On top of an empty motor carrier sits the panel with an orthosis's supply socket and its emergency stop. Both are bought parts with a 16 mm thread; behind the panel the socket has a 19 mm flange and the stop an 18 mm nut. From the panel's centre, the carrier offers an end wall from −43.5 to −39.5 mm, two 5 mm walls at ±14 mm with pilot holes for 2.2 mm screws at ±17.5 mm across, and a front block from +40.9 to +45.5 mm. Between the walls are three open cradles, 23 mm wide at the top and about 25 mm deep; the carrier is 51 mm wide. A hand may strike the stop with 100 N. Make ten a year.

The bodies behind the panel need depth, so socket and stop sit over the outer cradles, 28 mm each side of the centre. The 19 mm flange and the nut, 20.8 mm over its corners, both pass the 23 mm mouths.

The blow settles the length. At 87 mm the panel rests on the end wall and on the front block, so the stop lies between two supports 24.4 mm apart: 100 × 24.4 / 4 = 610 N mm. Beside the 16.4 mm hole, 27.6 mm of width at 2.5 mm thickness carries that at about 21 MPa. A panel that ended short of the block would be a cantilever 11.5 mm long. At the wall's edge, where it is its full 44 mm wide, 1150 N mm would give about 25 MPa, which PETG bears. But the two screws in that wall sit only 2.5 mm behind the edge, and the blow would pull on them with up to 1150 / 2.5 = 460 N.

It is 44 mm wide, with four 2.4 mm screw holes over the inner walls. Corners are rounded and the top edge is chamfered for the hand. It is printed flat and solid in PETG.

CAD program (CadQuery, mm):

```python
"""Switch panel. Its ends lie on the carrier's end wall and on the front block, which takes a blow on the stop button"""

import cadquery as cq

PITCH = 28
TOP_SCREW_Y = 17.5
SMALL_CLEAR = 2.4
PANEL_L = 87
PANEL_W = 44
PANEL_T = 2.5
PANEL_THREAD = 16

panel = (
    cq.Workplane("XY")
    .box(PANEL_L, PANEL_W, PANEL_T, centered=(True, True, False))
    .edges("|Z")
    .fillet(3)
    .faces(">Z")
    .edges()
    .chamfer(0.6)
    .faces(">Z")
    .workplane(origin=(0, 0, PANEL_T))
    .pushPoints([(-PITCH, 0), (PITCH, 0)])
    .hole(PANEL_THREAD + 0.4)
    .faces(">Z")
    .workplane(origin=(0, 0, PANEL_T))
    .rarray(PITCH, 2 * TOP_SCREW_Y, 2, 2)
    .hole(SMALL_CLEAR)
)

result = panel
```
